- One bone of a robot finger, between two hinge pins 40 mm apart. Datum: the near pin's axis.
- Near end: turns in a fork with a 2.8 mm slot, on a 2 mm pin that the fork holds.
- Far end: holds the next pin, 2 × 6 mm with a 2.1 mm knurl at one end. On it turns the next bone's tongue, 2.3 mm wide and 6 mm across; that bone's body begins 3.3 mm past the pin.
- Each joint folds up to 72° toward the palm and must stop within 10° of straight on the way back.
- A 0.35 mm line, 4.6 mm from the pins on the palm side, closes the finger with up to 3.6 N. A stretched elastic cord about 1 mm thick runs along the back and opens it with 1.5 N.
- Dry lab use. 120 a year.

The bone is a 6 mm square bar with a tongue at one end and a fork at the other. The tongue is 2.3 mm wide, with 0.5 mm of side play in its slot, and its 2.3 mm hole turns freely on the pin. The fork's cheeks are 1.6 mm thick and reamed to 2.02 mm, so the pin slides in and only its knurl bites.

The fork's corner on the palm side is rounded to 3 mm, which lets the next bone fold. The corner on the back stays square, 0.3 mm from the next bone, and stops the joint about 6° past straight.

Two eyelets, one 9 mm from each pin, hold the line at 4.6 mm, so 3.6 N closes a joint with 16.6 N mm. The cord lies in a groove 1 mm wide and 0.7 deep, about 2.9 mm from the pins, and opens it with 4.4 N mm. The line therefore wins.

PETG is printed on its back with the eyelets upward; the pivots are drilled afterwards.

The part in CadQuery (millimetres):

```python
"""Long phalanx."""

import cadquery as cq

BONE, TONGUE, SLOT, JOINT_GAP = 6, 2.3, 2.8, 0.3
PIN_SEAT = 2.02
PIN_HOLE = 2.3
LONG = 40
EYE_T, EYE_W, EYE_Z, EYE_HOLE, EYE_FROM = 2, 4, 4.6, 1.6, 9
CORD_W = 1
CORD_DEPTH = 0.7


def fork_end(width, length):
    """Two cheeks round a pin along y. The square corner on the back stops the joint about 6° past straight."""
    r = BONE / 2
    slot = cq.Workplane("XY").box(BONE + JOINT_GAP, SLOT, 2 * BONE).translate((-JOINT_GAP / 2, 0, 0))
    return (
        cq.Workplane("XZ")
        .moveTo(-length, -r)
        .lineTo(r, -r)
        .lineTo(r, 0)
        .tangentArcPoint((0, r), relative=False)
        .lineTo(-length, r)
        .close()
        .moveTo(0, 0)
        .circle(PIN_SEAT / 2)
        .extrude(width / 2, both=True)
        .cut(slot)
    )


def tongue():
    r = BONE / 2
    return (
        cq.Workplane("XZ")
        .moveTo(0, -r)
        .threePointArc((-r, 0), (0, r))
        .lineTo(BONE, r)
        .lineTo(BONE, -r)
        .close()
        .moveTo(0, 0)
        .circle(PIN_HOLE / 2)
        .extrude(TONGUE / 2, both=True)
    )


def eyelet():
    """A guide for the line, on the palm's side."""
    r = EYE_W / 2
    return (
        cq.Workplane("YZ")
        .moveTo(-r, 0)
        .lineTo(r, 0)
        .lineTo(r, EYE_Z)
        .threePointArc((0, EYE_Z + r), (-r, EYE_Z))
        .close()
        .moveTo(0, EYE_Z)
        .circle(EYE_HOLE / 2)
        .extrude(EYE_T / 2, both=True)
    )


def cord_groove(end):
    return (
        cq.Workplane("XY")
        .box(end + BONE, CORD_W, CORD_DEPTH + BONE / 2, centered=(False, True, False))
        .translate((-BONE, 0, -BONE))
    )


length = LONG

start, end = BONE / 2 + JOINT_GAP, length - BONE
bone = (
    cq.Workplane("XY")
    .box(end - start, BONE, BONE, centered=(False, True, True))
    .translate((start, 0, 0))
    .edges("|X")
    .chamfer(0.9)
    .union(tongue())
    .union(fork_end(BONE, BONE).translate((length, 0, 0)))
    .union(eyelet().translate((EYE_FROM, 0, 0)))
    .union(eyelet().translate((length - EYE_FROM, 0, 0)))
    .cut(cord_groove(length))
)

result = bone
```
